- One of two upright rods that guide a robot's sprung wheel unit; the rod moves with the wheel.
- Lower end: seat Ø10, 10 deep. Upper end: seat Ø10, 4 deep. The mouths of the seats are 113 apart, and an M5 screw enters each end.
- It slides in two lined bushes, bore 10.02, each 15 long, with their middles 63 apart.
- Worst load, when a wheel hits a cable cover at full droop: 930 N from the lower bush, 33.5 above the lower seat's mouth, and 680 N the other way from the upper bush.
- Travel 20, many small strokes, greased, some dust.
- 160 a year.

Held at both ends, the rod gets a reaction of about 555 N at the lower seat. Times 33.5 mm that is 18.6 N m, or 190 MPa in a 10 mm rod. C45 carries this, while an aluminium rod would wear.

Small strokes rub the same place over and over, so the surface is induction-hardened and ground to 9.97 mm. That leaves 0.05 mm in the bushes.

The length is 113 + 10 + 4 = 127 mm. Both ends are faced square, chamfered and tapped M5, 14 mm deep, so the screws pull the rod hard against the floors of its seats. There is no shoulder or groove: a plain cylinder can be ground from end to end, and nothing weakens it at the lower bush, where it bends most at full droop. The upper end's tapping hole then reaches about 5 mm into the upper bush, but there the upper seat's 305 N times 13.7 mm gives only 4.2 N m, or less than 50 MPa.

The part in FreeCAD (millimetres):

```python
"""Guide rod."""

from math import radians, tan

import FreeCAD as App
import Part
from FreeCAD import Vector

FLANGE_H = 20
CARTRIDGE_H = 133
CAP_SEAT = 4
ROD_D = 10
ROD_SEAT = 10
PITCH = {3: 0.5, 4: 0.7, 5: 0.8, 6: 1, 8: 1.25}


def turned(d, length, edge=0.5):
    """A turned rod; every free corner has a lead-in chamfer."""
    rod = Part.makeCylinder(d / 2, length)
    return rod.makeChamfer(edge, [e for e in rod.Edges if isinstance(e.Curve, Part.Circle)])


def tapped(places, d, depth):
    """Holes of one kind. Each place is a mouth, its Z out of the metal; depth counts the full diameter or thread."""
    pitch = PITCH[d]
    core = round(d - pitch, 1) / 2
    drill_depth = depth + 3 * pitch
    tools = []
    for mouth, z in places:
        tools += [
            Part.makeCylinder(d / 2, depth, mouth, -z),
            Part.makeCylinder(core, drill_depth, mouth, -z),
            Part.makeCone(core, 0, core / tan(radians(59)), mouth - z * drill_depth, -z),
        ]
    return tools


ROD_AT = FLANGE_H - ROD_SEAT
ROD_L = CARTRIDGE_H + CAP_SEAT - ROD_AT
GUIDE_ROD = turned(ROD_D - 0.03, ROD_L)
GUIDE_ROD_HOLES = tapped(
    [(Vector(0, 0, 0), Vector(0, 0, -1)), (Vector(0, 0, ROD_L), Vector(0, 0, 1))], 5, 14
)

result = GUIDE_ROD.cut(GUIDE_ROD_HOLES).removeSplitter()
Part.show(result)
```
